Cross member for the ladder frame inside a floor-standing show figure. Two side rails, 30 mm high, run parallel with 250 mm between their inner faces; your part joins them. Its top must lie level with the rails' tops and its underside level with theirs, because plates lie across both faces. At two of the three places, a post that carries the figure bolts to a 90 mm square plate under the middle of the span.

Worst case at that plate: 600 N of weight, a sideways tipping moment of 160 N m, and 25 N m of twist about the member's own length. It sits inside the skin, where some damp gets in. We need 60 a year.

The length is given, 250 mm, and so is the height, 30 mm. What I choose is the section. It has to bend and also twist, and an open channel is poor at twisting, so I take closed square tube, 30 × 30 × 2 mm.

At mid-span the weight gives 600 N × 0.25 m / 4 = 38 N m, and half the tipping moment adds 80 N m. Over a section modulus of 1,865 mm³ that makes 63 MPa, about a quarter of what S235 yields at. Half the twist goes to each end, and adds some 4 MPa of shear. A stronger steel would gain nothing.

Both ends are sawn square and butt against the rails. There are no holes: everything that meets this part is welded to it. Black paint after welding keeps the damp off.

CAD program (CadQuery, mm):

```python
"""Rung."""

import cadquery as cq

TUBE, TUBE_WALL, TUBE_R = 30, 2, 3  # square tube
LADDER_W = 310

length = LADDER_W - 2 * TUBE
size = TUBE
wall = TUBE_WALL

bore = (
    cq.Workplane("YZ")
    .rect(size - 2 * wall, size - 2 * wall)
    .extrude(length / 2, both=True)
    .edges("|X")
    .fillet(TUBE_R - wall)
)

tube = (
    cq.Workplane("YZ")
    .rect(size, size)
    .extrude(length / 2, both=True)
    .edges("|X")
    .fillet(TUBE_R)
    .cut(bore)
)

result = tube
```
